A motor's angle is read from a small magnet, 6 mm across and 2.5 mm thick, magnetised across its diameter, that this piece carries on the end of the steel motor shaft at 3,000 rpm and up to about 100 °C. From the shaft's last shoulder, a stub of 8.03 mm, ground to 0.009 mm under that, projects 5.5 mm; the magnet's outer face must stand at 10 mm, 2 mm below a circuit board with the sensor on its underside; and between 3 and 9 mm the piece turns inside a fixed 14 mm opening. It must never slip on the shaft, as that would shift the angle, and 120 are wanted a year.

Steel round the magnet would draw its field away from the sensor, so the holder is brass. Brass also turns cleanly, and the piece is all round: 12 mm across, which leaves 1 mm to the fixed opening, and 10 mm long, which puts the magnet's face level with its end.

It is pressed on, with no screw to upset the balance. The bore is reamed to 8 mm H6, so the fit is 0.012 to 0.030 mm tight. Brass outgrows steel by about 0.006 mm on this diameter at 100 °C, so the grip remains.

The bore is 6 mm deep for a 5.5 mm stub, so the holder seats on the shaft's shoulder and not on the stub's end. A 5 mm hole follows, and its edge is the magnet's seat. This keeps the magnet 2 mm from the steel. The magnet is glued into a 6.05 mm pocket as deep as itself.

The model, in build123d:

```python
"""Magnet holder."""

from build123d import *

LEAD_IN = 0.5
HOLDER_D = 12
HOLDER_H = 10
HOLDER_HOLE = 5
STUB_D = 8
STUB_L = 5.5
MAGNET_D = 6
MAGNET_H = 2.5


def stepped(start, steps, bore=False, edge=LEAD_IN):
    """The (r, z) line of a shaft or bore from steps of (diameter, where it ends), with every outer edge chamfered."""
    line, way = [], -1 if bore else 1
    for k, (d, end) in enumerate(steps):
        r = d / 2
        low, high = (edge if not 0 <= j < len(steps) else min(edge, way * (r - steps[j][0] / 2)) for j in (k - 1, k + 1))
        line += [(r - way * low, start), (r, start + low)] if low > 0 else [(r, start)]
        line += [(r, end - high), (r - way * high, end)] if high > 0 else [(r, end)]
        start = end
    return [p for p, q in zip(line, [None, *line]) if q is None or abs(p[0] - q[0]) + abs(p[1] - q[1]) > 1e-6]


def half_section(outside, inside=None):
    """The sketch that a turned piece is revolved from."""
    inside = inside or [(0, outside[0][1]), (0, outside[-1][1])]
    with BuildSketch(Plane.XZ) as section:
        Polygon(*outside, *inside[::-1], align=None)
    return section.sketch


HOLDER_OUTSIDE = stepped(0, [(HOLDER_D, HOLDER_H)])
HOLDER_BORE = stepped(0, [(STUB_D, STUB_L + 0.5), (HOLDER_HOLE, HOLDER_H - MAGNET_H), (MAGNET_D + 0.05, HOLDER_H)], bore=True, edge=0.3)

with BuildPart() as holder:  # brass keeps the magnet off the steel shaft
    revolve(half_section(HOLDER_OUTSIDE, HOLDER_BORE))

result = holder.part
```
